An inductive pickup listens to a steel string and has to be held level behind it. Design its holder, one a year. Heights are from the base plate's top face, depths backwards from the string's axis.

- Pickup: M18 × 1, 85 mm long, 70 g, threaded for 79 mm from its front. Its axis is at height 59 mm and its face at depth 5 mm. The gap to the string is set by hand. Its two nuts are 24 mm across flats and 4 mm thick.
- Base plate: M4 threads at depths 90 and 108 mm, in line with the pickup.
- A plucking wheel turns above, its underside at height 85 mm. It must drop 12 mm to come off its shaft.
- Two lamps, 14 mm across, stand on the base at depth 100 mm, 28 mm to either side.
- Stage use, no paint.

The holder is one strip of 304, 3.04 mm thick and 30 mm wide, laser-cut and folded once. The upright leg holds the pickup and the foot takes the screws. At 70 g the pickup hardly loads it, and one fold is the least work.

The upright leg has an 18.4 mm hole at 59 mm for the M18 thread. The pickup is clamped between its own two nuts, which also set the gap to the string. The width of 30 mm backs the nuts' corners and leaves 6 mm to each lamp.

Height matters most. The leg ends at 72 mm, just above the nuts' flats, so 13 mm stay free under the wheel and it can drop off its shaft. The upper corners are rounded to 10 mm.

The foot runs back 52 mm from the leg's front face, with 4.5 mm holes at 24 and 42 mm. Two screws in line with the pickup keep it aimed at the string.

The part in build123d (millimetres):

```python
"""Pickup stand. z = 0 is the base plate's top face and y = 0 the leg's front face, at depth 66 mm; PICKUP_Z, STAND_TOP and HORN_Z are heights above the floor."""

import math
from build123d import *

T_HEAVY = 9.53
T_PLATE = 6.35
T_SHEET = 3.04
CLEAR = {3: 3.4, 4: 4.5, 5: 5.5, 6: 6.6, 8: 9, 12: 13}
CASTOR_H = 115
POST_H = 100
BAR_Z = CASTOR_H + T_HEAVY
LEG_Z = BAR_Z + POST_H
HORN_Z = LEG_Z + T_PLATE
PICKUP_D = 18
PICKUP_Z = 290
STAND_W = 30
STAND_L = 52
STAND_SCREWS = (24, 42)
STAND_TOP = 303
Y = Vector(0, 1, 0)
Z = Vector(0, 0, 1)


def on(at, out, x=None):
    """The place at a point whose z axis points along out."""
    return Plane(origin=at, x_dir=x, z_dir=out).location


def folded(plane, t, *line):
    """Section of sheet that is folded square at each corner of its middle line; the inside radius is one thickness."""
    line = [Vector(p) for p in line]
    left = [Z.cross((b - a).normalized()) * t / 2 for a, b in zip(line, line[1:])]
    out = [left[0], *(a + b for a, b in zip(left, left[1:])), left[-1]]
    with BuildSketch(plane) as section:
        Polygon(*[p - o for p, o in zip(line, out)], *[p + o for p, o in zip(line, out)][::-1], align=None)
        for p, a, b in zip(line[1:], left, left[1:]):
            inside = (a + b) * math.copysign(1, a.cross(b).Z)
            fillet(section.vertices().sort_by_distance(p + inside)[0], t)
            fillet(section.vertices().sort_by_distance(p - inside)[0], 2 * t)
    return section.sketch


half, height = T_SHEET / 2, PICKUP_Z - HORN_Z
with BuildPart() as stand:
    extrude(folded(Plane.YZ, T_SHEET, (STAND_L, half), (half, half), (half, STAND_TOP - HORN_Z)), STAND_W / 2, both=True)
    fillet(stand.edges().filter_by(Axis.Y).group_by(Axis.Z)[-1], STAND_W / 3)
    with Locations(on((0, 0, height), -Y)):
        Hole((PICKUP_D + 0.4) / 2, T_SHEET)
    with Locations([(0, y, T_SHEET) for y in STAND_SCREWS]):
        Hole(CLEAR[4] / 2, T_SHEET)

result = stand.part
```
